This is the lid of a folding drone's body. It ties four arm hinges together and carries the antenna mast. Datum: body centre, x right, y back.

- Hinge blocks lie under it on the four diagonals. Each takes M2.5 screws 67.5 and 88.5 mm out, 11 mm to either side of the diagonal.
- Four walls stand with their outer faces 74 mm from centre. They are 1.5 mm thick, with tabs 9 mm wide and 1.5 high, 18.5 mm either side of each wall's middle.
- Mast foot: four M2.5 on an 18 mm square round (56.5, -24), with locknuts below.
- A lead passes at (58, 4) in a grommet for a 10 mm hole.
- Keep a spare 30.5 mm square M2.5 pattern round (-54, 0).

At full thrust each hinge pushes 160 N inwards, in the plane of the lid. Hands need the space beyond 95 mm on the diagonals. It flies outdoors in dry weather, close to antennas. We need 300 a year.

The load lies in the plane, so a flat sheet is enough. Each hinge's 160 N spreads over four screws: 40 N on 1.5 x 2.5 mm is 11 MPa of bearing. The push also squeezes the sheet, which could buckle. I count on a strip 60 mm wide between opposite hinges, 135 mm from screw to screw and held flat at both ends. At 7 GPa it buckles at 4π² x 7000 x 16.9 / 135² = 256 N, 1.6 times the load. That settles 1.5 mm of phenolic laminate, which also doesn't shield the antennas. I rout it, since every feature goes straight through.

The plate is 150 mm across its flats, with corners cut at 93 mm to leave the hands their room. The wall slots are 10.6 x 1.7 mm, which lets tabs of 9 x 1.5 drop in without forcing. On a straight edge only 0.9 mm would remain outside each slot, so the edge steps out by 1.2 mm there and leaves 2.1.

Screw holes are 2.7 mm for M2.5. The spare pattern, the mast's four holes and the 10 mm lead hole sit where the brief puts them. There are a few more slots and holes.

The part in CadQuery (millimetres):

```python
"""Top plate."""

import math
import cadquery as cq

CLEAR = {1.6: 1.8, 2: 2.2, 2.5: 2.7, 3: 3.2}
PLATE, CORNER = 150, 93  # across the flats; centre to each cut corner
TOP_T = 1.5
WALL_T = 1.5
WALL_AT = 74
TAB_AT = 18.5
SLOT_W = 1.7
SLOT_L = 10.6
AZIMUTHS = (-45, 45, 135, 225)  # front right, rear right, rear left, front left
ROOF_PATTERN, ROOF_PATTERN_X = 30.5, -54  # spare 30.5 mm board pattern
ROOF_SPARE = (38.5, -6)
ROOF_CABLE = (58, 4)
GROMMET_D = 10
PIVOT_R = 112
FORK_SCREWS = [(x, y) for x in (-44.5, -23.5) for y in (-11, 11)]
MAST_AT = (56.5, -24)
FOOT_PITCH = 18


def turn(point, angle):
    c, s = math.cos(math.radians(angle)), math.sin(math.radians(angle))
    return (point[0] * c - point[1] * s, point[0] * s + point[1] * c)


def centre_plate():
    """The plate's outline, ears with slots for the walls' tabs, and the hinge blocks' screw holes."""
    half = PLATE / 2
    end = CORNER * math.sqrt(2) - half
    ears = [(half + out, y + along) for y in (-TAB_AT, TAB_AT) for out, along in ((0, -8.5), (1.2, -6), (1.2, 6), (0, 8.5))]
    side = [(half, -end), *ears, (half, end)]
    slot_at = WALL_AT - WALL_T / 2
    return (
        cq.Workplane("XY")
        .polyline([turn(p, a) for a in range(0, 360, 90) for p in side])
        .close()
        .extrude(TOP_T)
        # the cut corners, then the ears
        .edges("|Z")
        .filter(lambda e: e.Center().Length > 90)
        .fillet(3)
        .edges("|Z")
        .filter(lambda e: e.Center().Length < 90)
        .fillet(2)
        .pushPoints([(x, y) for x in (-slot_at, slot_at) for y in (-TAB_AT, TAB_AT)])
        .slot2D(SLOT_L, SLOT_W, 90)
        .cutBlind(TOP_T)
        .pushPoints([(x, y) for x in (-TAB_AT, TAB_AT) for y in (-slot_at, slot_at)])
        .slot2D(SLOT_L, SLOT_W)
        .cutBlind(TOP_T)
        .pushPoints([turn((PIVOT_R + x, y), a) for a in AZIMUTHS for x, y in FORK_SCREWS])
        .circle(CLEAR[2.5] / 2)
        .cutBlind(TOP_T)
    )


def window(x, y, length, width):
    """A cutter for a rectangular opening with rounded corners."""
    return cq.Workplane("XY").center(x, y).rect(length, width).extrude(TOP_T).edges("|Z").fillet(1)


plate = (
    centre_plate()
    .moveTo(ROOF_PATTERN_X, 0)
    .rect(ROOF_PATTERN, ROOF_PATTERN, forConstruction=True)
    .vertices()
    .circle(CLEAR[2.5] / 2)
    .cutBlind(TOP_T)
    .moveTo(*MAST_AT)
    .rect(FOOT_PITCH, FOOT_PITCH, forConstruction=True)
    .vertices()
    .circle(CLEAR[2.5] / 2)
    .cutBlind(TOP_T)
    .moveTo(*ROOF_SPARE)
    .circle(CLEAR[3] / 2)
    .cutBlind(TOP_T)
    .moveTo(*ROOF_CABLE)
    .circle(GROMMET_D / 2)
    .cutBlind(TOP_T)
    .moveTo(0, -20)
    .circle(2.5)
    .cutBlind(TOP_T)
    .moveTo(0, -20)
    .slot2D(17, SLOT_W)
    .cutBlind(TOP_T)
    .moveTo(0, -11)
    .slot2D(9, SLOT_W)
    .cutBlind(TOP_T)
    .cut(window(0, 62, 12, 4.5))
    .cut(window(-32.5, 0, 6.5, 10))
)

result = plate
```
